The window of a sliding welding shield is held by a frame of four bars on the outside of its 2 mm steel skin. You have the upright bar at each side.

Work from the skin's outer face and the window's centre. The opening in the skin is 292 mm wide and 172 mm high. The filter glass is 304 × 184 × 3 mm and lies on foam tape, 1 mm thick when free and 0.7 mm when squeezed. The frame measures 340 × 220 mm outside, and its corners must close neatly against the top and bottom bars. M4 × 6 screws come from behind through the skin, so that nobody can undo them from the front. For each upright bar the skin has two 4.5 mm holes, 60 mm above and below the window's centre, measured along the skin, and 161 mm to its side.

The glass gets changed, hands brush the frame, and spatter hits it. 60 bars a year.

The bar has to press the glass evenly and look tidy, and it carries almost nothing. I saw it from a 6063-T6 aluminium profile, drill it and anodise it. The profile gives the step for the glass along its whole length.

The section is 24 mm wide and 12 mm high, with its outer edges sloped for the hands. The step is 3.7 mm deep: 3 mm of glass and 0.7 mm of squeezed tape. So the screws pull the bar down on the skin and the tape sets the pressure on the glass. The step is 6.5 mm wide for a 6 mm overlap, which leaves 0.5 mm beside the glass.

The bar is 220 mm long outside, with 45° mitres at both ends to close the corners. Two blind M4 threads sit 60 mm either side of the middle. The screws reach 4 mm in, and nothing shows in front.

CAD program (CadQuery, mm):

```python
"""Window stile, lying along X.

The origin is the middle of the bar's outer edge, on the skin's outer face.
Y runs inward, with the window's centre at y = 170, and Z points out from the skin.
"""

import math
import cadquery as cq

PITCH = {3: 0.5, 4: 0.7, 5: 0.8, 6: 1, 8: 1.25, 10: 1.5, 12: 1.75, 16: 2}
SHEET = 2
WINDOW_H = 220
FRAME_W = 24
GLASS_T = 3
GLASS_LAP = 6
GLASS_BED = 0.7
FRAME_SECTION = [(0, 0), (FRAME_W - GLASS_LAP - 0.5, 0), (FRAME_W - GLASS_LAP - 0.5, GLASS_BED + GLASS_T), (FRAME_W, GLASS_BED + GLASS_T), (FRAME_W, 6), (16, 11), (10, 12), (3, 11), (0, 8)]


def frame_screws(length):
    """Threads at their major diameter; blind ones are drilled four pitches past the screw's tip."""
    d, screw_length = 4, 6
    x = length / 2 - 50
    return (
        cq.Workplane("XY", origin=(0, 0, -SHEET))
        .pushPoints([(-x, 9), (x, 9)])
        .circle(d / 2)
        .extrude(screw_length + math.ceil(4 * PITCH[d]))
    )


def frame_bar(length):
    mitres = (
        cq.Workplane("XY")
        .polyline([(-length / 2, 0), (length / 2, 0), (length / 2 - 30, 30), (-length / 2 + 30, 30)])
        .close()
        .extrude(15)
    )
    return (
        cq.Workplane("YZ")
        .polyline(FRAME_SECTION)
        .close()
        .extrude(length / 2, both=True)
        .intersect(mitres)
        .cut(frame_screws(length))
    )


result = frame_bar(WINDOW_H)
```
